A belt pulley hangs on a short shaft in front of a torque transducer. One double-row bearing must hold that shaft in line while the belt pulls sideways.

- Bearing: 47 mm outside, 20.6 mm wide. Its rear face lies flush with the front face of a steel support block, 110 mm above the base plate.
- A separate retaining ring closes the bearing from behind, with four M5 screws on a 60 mm circle, at 45° to the vertical.
- Block: M8 threads at ±26 mm from the axis, 11 and 34 mm above the base; 8 mm dowels at ±10 mm, 22.5 mm up.
- Rotating parts begin 24 mm ahead of the block's face. From there a 31 mm collar reaches back to the bearing's inner ring.
- Belt pull: 1,000 N sideways, 58 mm ahead of the block's face.
- Production: two a year.

Space runs out along the axis first. With 24 mm available I make the plate 23 mm thick: 20.6 mm for the bearing and a 2.4 mm lip in front, which holds the outer ring. The lip's 40 mm opening lets the 31 mm collar through.

The outline is a 76 mm wide plate with a round top, leaving 14.5 mm of C45 around the bearing, enough for the retainer's M5 threads. The side pull bends the plate across its full width: 1,000 N x 76 mm down to the upper screws gives about 3 MPa. The belt also pulls 46.5 mm ahead of the plate's middle and so twists it: 46.5 N m gives about 4 MPa of shear. C45 bears both easily.

The foot stops 1 mm above the base plate, so the dowels alone set the height. Screw heads are sunk 9 mm into the front, away from the rotating parts. The bearing seat, bored to 47 H7, and the dowel holes are cut in one set-up, since their distance decides whether the shaft meets the transducer. The piece is milled all round and blackened.

The part in OpenSCAD (millimetres):

```openscad
// Bearing carrier. Takes the belt's pull from the pulley shaft's bearing into the block, past the transducer.
// The origin lies on the bearing's axis in the plate's front face; z runs back to the block and y down to the foot.

$fn = 96;

EPS = 0.01;
BOTH = [-1, 1];
PITCH = 0.8;  // M5
CLEAR = 9;    // M8
SINK = 14.5;  // M8
DOWEL_D = 8;
DOWEL_SEAT = 13;
LEAD_IN = 0.5;
TUBE = 50;
TOP_Z = 685;
STAND_TOP = TOP_Z + TUBE / 2;
PAD_T = 25;
TABLE_T = 25;
TABLE_Z = STAND_TOP + PAD_T + TABLE_T;
GUIDE_H = 30;
PLATE_T = 20;
CROSS_BED_H = 15;
FEED_BED_H = 25;
CROSS_Z = TABLE_Z + CROSS_BED_H + GUIDE_H + PLATE_T;
FEED_Z = CROSS_Z + FEED_BED_H + GUIDE_H + PLATE_T;
AXIS_Z = 1025;
BEARING_D = 47;
CAP_PCD = 60;
BASE_T = 15;
TRANSDUCER_D = 76;
STAND_BLOCK_H = 45;
CARRIER_T = 23;
CARRIER_BORE = 40;
CARRIER_BOLTS = [52, 23];
CARRIER_DOWEL_X = 10;
DOUBLE_ROW_W = 20.6;
BASE_Z = FEED_Z + BASE_T;

// A hole down from z = 0.
module drill(d, depth) {
    translate([0, 0, -depth])
        cylinder(d = d, h = depth + EPS);
}

// Blind thread, with the core hole four pitches deeper.
module tap(d, depth, pitch) {
    drill(d, depth);
    drill(d - pitch, depth + 4 * pitch);
}

module dowel_seat() {
    drill(DOWEL_D, DOWEL_SEAT);
    drill(DOWEL_D - 0.2, DOWEL_SEAT + 2);
}

module counterbore(size, through) {
    drill(CLEAR, through + EPS);
    drill(SINK, size + 1);
}

module at_z(points, z) {
    for (p = points)
        translate([p[0], p[1], z])
            children();
}

function grid(w, d, x = 0, y = 0) =
    [for (i = BOTH, j = BOTH) [x + i * w / 2, y + j * d / 2]];

CAP_SCREWS = grid(CAP_PCD / sqrt(2), CAP_PCD / sqrt(2));
CARRIER_DROP = AXIS_Z - BASE_Z - STAND_BLOCK_H / 2;
CARRIER_SCREWS = grid(CARRIER_BOLTS[0], CARRIER_BOLTS[1], 0, CARRIER_DROP);
CARRIER_DOWELS = [for (s = BOTH) [s * CARRIER_DOWEL_X, CARRIER_DROP]];

foot = AXIS_Z - BASE_Z - 1;

difference() {
    linear_extrude(CARRIER_T) {
        circle(d = TRANSDUCER_D);
        translate([-TRANSDUCER_D / 2, 0])
            square([TRANSDUCER_D, foot]);
    }

    translate([0, 0, CARRIER_T]) {
        drill(CARRIER_BORE, CARRIER_T + EPS);
        drill(BEARING_D, DOUBLE_ROW_W);  // 47 H7
        translate([0, 0, -LEAD_IN])
            cylinder(h = LEAD_IN + EPS, r1 = BEARING_D / 2, r2 = BEARING_D / 2 + LEAD_IN + EPS);
    }

    at_z(CAP_SCREWS, CARRIER_T) tap(5, 11, PITCH);
    at_z(CARRIER_DOWELS, CARRIER_T) dowel_seat();
    at_z(CARRIER_SCREWS, 0) mirror([0, 0, 1]) counterbore(8, CARRIER_T);
}
```
